- The dark rear window of a delivery robot. It holds a camera, two ultrasonic sensors and a ring of tail light.
- Datum: the centre of a slot 316 × 66 mm with round ends, in the tail panel.
- Panel: 3 mm thick. Its outer face round the slot is part of a sphere of 1,396 mm radius, centred 70 mm below the datum.
- Camera: at the datum, looking straight aft. Body 24 × 24 × 18 mm, lens 14 mm across and 8 mm long.
- Ultrasonic sensors: 98 mm each side, 16 mm across and 12 mm long, with a 22 mm collar behind.
- Light: a flexible strip 8 mm wide and 3 mm deep, following the slot's edge, with a 3 mm lead.
- Free depth behind the panel's face: 35 mm, but 24.8 mm where the claw of the lid's latch swings, 48 to 52 mm to the left of the datum.
- Rain and spray. 250 are needed a year.

The bar is curved, with pockets behind and a ledge in front. 250 a year won't repay a mould for that, so I print it in PA12 powder and dye it dark.

A flange reaches 5 mm past the slot and is bonded behind the panel. The window itself is 9 mm smaller than the slot all round. That leaves a channel for the light strip, with the flange as its floor and a 5 mm hole for the lead. The window's face follows the panel's sphere, 1 mm below it.

Walls are about 2 mm, with frames round the camera and the sensors. A square pocket of 24.4 mm holds the camera straight behind a 14.5 mm lens hole. The ultrasonic sensors sit in 16.5 mm bores, each with a shallow 26 mm recess round its front. Camera and sensors are bedded in from behind, before the tail goes on.

CAD program (build123d, mm):

```python
"""Sensor bar. The dark window of the rear panel; its flange carries the tail light and is bonded behind the panel.

X is forward, Y left and Z up, from the ground under the robot's middle axle. The slot's centre, on the panel's outer face, is at (-453.2, 0, 470).
"""

import math
from build123d import *

SIDES = (-1, 1)  # right, left
WALL = 3
REAR_X = -459
REAR_EDGE_X = -416
REAR_Z = 400
REAR_CROWN = 1400
BAR_Z, BAR_SIZE, TAIL_LIGHT_W, REAR_SONAR_Y = 470, (316, 66), 9, 98
BAR_SINK = 4
BAR_LAND = 5
CAMERA_W = 24
LENS_HOLE = 14.5
LENS_L = 8
SONAR_D = 16
SONAR_HOLE = 16.5
SONAR_L = 12
SONAR_RING = (26, 0.8)  # diameter of the recess round a sensor, and its depth behind the sensor's front


def at_x(x):
    """Sketch in (y, z); the normal is +X."""
    return Plane.YZ.offset(x)


def pad(plane, sketch, amount, mode=Mode.ADD, both=False):
    extrude(plane * sketch, amount, dir=plane.z_dir, both=both, mode=mode)


def cut(plane, sketch, amount, both=False):
    pad(plane, sketch, amount, Mode.SUBTRACT, both)


def circles(points, d):
    with BuildSketch() as sketch:
        with Locations(*points):
            Circle(d / 2)
    return sketch.sketch


def oblong(centre, size, radius=0, grow=0):
    """A rectangle with rounded corners, grown on all sides; half its height as the radius makes it a slot."""
    w, h = size[0] + 2 * grow, size[1] + 2 * grow
    with BuildSketch() as sketch:
        with Locations(centre):
            if not radius:
                Rectangle(w, h)
            elif 2 * radius == min(size):
                SlotOverall(max(w, h), min(w, h), rotation=90 * (h > w))
            else:
                RectangleRounded(w, h, radius + grow)
    return sketch.sketch


def holes(plane, points, d, depth):
    cut(plane, circles(points, d), depth)


def bar_outline(grow=0):
    return oblong((0, BAR_Z), BAR_SIZE, BAR_SIZE[1] / 2, grow)


def rear_dome(inset=0):
    return Pos(REAR_X + REAR_CROWN, 0, REAR_Z) * Solid.make_sphere(REAR_CROWN - inset)


def dome_x(y, z, inset=0):
    return REAR_X + REAR_CROWN - math.sqrt((REAR_CROWN - inset) ** 2 - y ** 2 - (z - REAR_Z) ** 2)


REAR_CAMERA_X = dome_x(0, BAR_Z, BAR_SINK + 4) + LENS_L
REAR_SONAR_X = dome_x(REAR_SONAR_Y, BAR_Z, BAR_SINK + 1.5) + SONAR_L
TAIL_LEAD = (-60, BAR_Z - (BAR_SIZE[1] - TAIL_LIGHT_W) / 2)
REAR_SONARS = [(side * REAR_SONAR_Y, BAR_Z) for side in SIDES]

with BuildPart() as flange:
    pad(at_x(REAR_EDGE_X), bar_outline(BAR_LAND), -60)
    add(rear_dome(BAR_SINK + WALL), mode=Mode.INTERSECT)
with BuildPart() as frame:
    pad(at_x(REAR_CAMERA_X - 3), oblong((0, BAR_Z), (46, 34), 6, 2), -20)
    pad(at_x(REAR_SONAR_X), circles(REAR_SONARS, SONAR_D + 5), -20)
    pad(at_x(REAR_SONAR_X - 8), circles(REAR_SONARS, SONAR_RING[0] + 4), -20)
    add(rear_dome(BAR_SINK + 2), mode=Mode.INTERSECT)
with BuildPart() as hollow:
    pad(at_x(REAR_EDGE_X), bar_outline(-TAIL_LIGHT_W - 2), -60)
    add(rear_dome(BAR_SINK + 2.8), mode=Mode.INTERSECT)
with BuildPart() as part:
    pad(at_x(REAR_EDGE_X), bar_outline(-TAIL_LIGHT_W), -60)
    add(rear_dome(BAR_SINK + 1), mode=Mode.INTERSECT)
    add(flange.part)
    add(rear_dome(BAR_SINK + 4.8), mode=Mode.SUBTRACT)
    add(hollow.part, mode=Mode.SUBTRACT)
    pad(at_x(REAR_CAMERA_X + 8), oblong((0, BAR_Z), (CAMERA_W, CAMERA_W), 1, 2), -12)
    add(frame.part)
    cut(at_x(REAR_CAMERA_X - 5), oblong((0, BAR_Z), (46, 34), 6), -20)
    cut(at_x(REAR_CAMERA_X), oblong((0, BAR_Z), (CAMERA_W, CAMERA_W), grow=0.2), 20)
    holes(at_x(REAR_EDGE_X), [(0, BAR_Z)], LENS_HOLE, -60)
    holes(at_x(REAR_EDGE_X), REAR_SONARS, SONAR_HOLE, -60)
    holes(at_x(REAR_SONAR_X - SONAR_L + SONAR_RING[1]), REAR_SONARS, SONAR_RING[0], -10)
    holes(at_x(REAR_EDGE_X), [TAIL_LEAD], 5, -60)

result = part.part
```
